A radio sailing boat of about 1.15 kg needs the port half of its hull skin, which butts the starboard half on the centreline from the transom to a stem 642 mm ahead of it; the sheer is flat and carries the deck, and frames are bonded to the inner face. Measured from the transom along the centreline, a 4.5 mm vertical rudder tube passes through the bottom at 35 mm, and a keel spigot 54 mm long and 9.4 wide, with round ends, at 310 mm. The whole hull may be up to 155 mm wide and 90 deep, is lifted by the fingers with 11 N, lives in fresh and salt water, and is needed 60 times a year.

Sixty a year pays for a simple forming tool but not for an injection mould, so I draw this half sideways from ABS sheet and trim it all round. Sideways matters at the bow: the half is only 6 mm deep there, where a whole hull drawn downward would be a slot 12 mm wide and 54 deep.

The half breadth grows from 56 mm at the transom to 69.5 at 240 mm, and the depth from 42 to 78 mm at 320. The topsides flare by 3.5 degrees. The wall is 0.85 mm, since the bonded frames hold the shape and the skin only has to bridge between them.

Each opening is shared with the other half. This one gets half a slot, 54.2 mm long and 4.8 deep from the centreline, and half a hole of 2.35 mm radius. Both leave 0.1 mm all round for glue.

CAD program (FreeCAD, mm):

```python
"""Port hull shell."""

import FreeCAD as App
import Part
from FreeCAD import Vector
from math import cos, pi, radians, sin, tan

LENGTH, BUMPER_L = 650, 8
STEM_X = LENGTH - BUMPER_L
SKIN = 0.85
BOND = 0.1
FLARE = 3.5  # of the topsides, degrees
STATIONS = [(0, 56, 42, 4.2), (80, 63, 55, 3.4), (160, 67.5, 68, 2.9), (240, 69.5, 76, 2.6), (320, 68, 78, 2.5),
            (400, 62, 75, 2.4), (480, 49, 68, 2.3), (560, 30, 60, 2.3), (STEM_X, 6, 54, 3.4)]
FIN_FRONT = 332
FIN_CHORDS = (44, 31)
FIN_ROOT = -78
FIN_X = FIN_FRONT - FIN_CHORDS[0] / 2
SPIGOT = (54, 9.4)
RUDDER_X = 35
TUBE_D = 4.5


def hull_section(x, half, depth, fullness, wall=0):
    """A station, less a wall: a superellipse with flared topsides, closed across the sheer."""
    lean, points, steps = min(depth * tan(radians(FLARE)), 0.45 * half), [], [float(k) for k in range(17)]
    for k in steps:
        across, down = cos(k * pi / 16), abs(sin(k * pi / 16))
        reach = (abs(across) ** fullness + down ** fullness) ** (-1 / fullness)
        points.append(Vector(x, (half - lean * reach * down) * reach * across, -depth * reach * down))
    chords = [Vector(0, 0, -1), *(b - a for a, b in zip(points, points[2:])), Vector(0, 0, 1)]
    points = [point + chord.normalize().cross(Vector(wall, 0, 0)) for point, chord in zip(points, chords)]
    curve = Part.BSplineCurve()
    curve.interpolate(Points=points, Parameters=steps)
    return Part.Wire([curve.toShape(), Part.LineSegment(points[-1], points[0]).toShape()])


def hull_body(wall=0):
    return Part.makeLoft([hull_section(*row, wall) for row in STATIONS], True, False, False, 8)


def slot(x, length, width, height):
    """A round-ended slot along x, centred on x and standing on z = 0."""
    r = width / 2
    c = length / 2 - r
    a, b = Vector(x - c, -r, 0), Vector(x + c, -r, 0)
    d, e = Vector(x + c, r, 0), Vector(x - c, r, 0)
    outline = Part.Wire([
        Part.LineSegment(a, b).toShape(),
        Part.Arc(b, Vector(x + c + r, 0, 0), d).toShape(),
        Part.LineSegment(d, e).toShape(),
        Part.Arc(e, Vector(x - c - r, 0, 0), a).toShape(),
    ])
    return Part.Face(outline).extrude(Vector(0, 0, height))


def hull_skin():
    skin = hull_body().cut(hull_body(SKIN))
    spigot = slot(FIN_X, SPIGOT[0] + 2 * BOND, SPIGOT[1] + 2 * BOND, -2 * FIN_ROOT)
    spigot.translate(Vector(0, 0, 2 * FIN_ROOT))
    tube = Part.makeCylinder(TUBE_D / 2 + BOND, -2 * FIN_ROOT, Vector(RUDDER_X, 0, 2 * FIN_ROOT))
    return skin.cut(spigot).cut(tube)


side = 1

half_space = Part.makeBox(2 * LENGTH, LENGTH, 2 * LENGTH, Vector(-LENGTH / 2, (side - 1) * LENGTH / 2, -LENGTH))

result = hull_skin().common(half_space).removeSplitter()
Part.show(result)
```
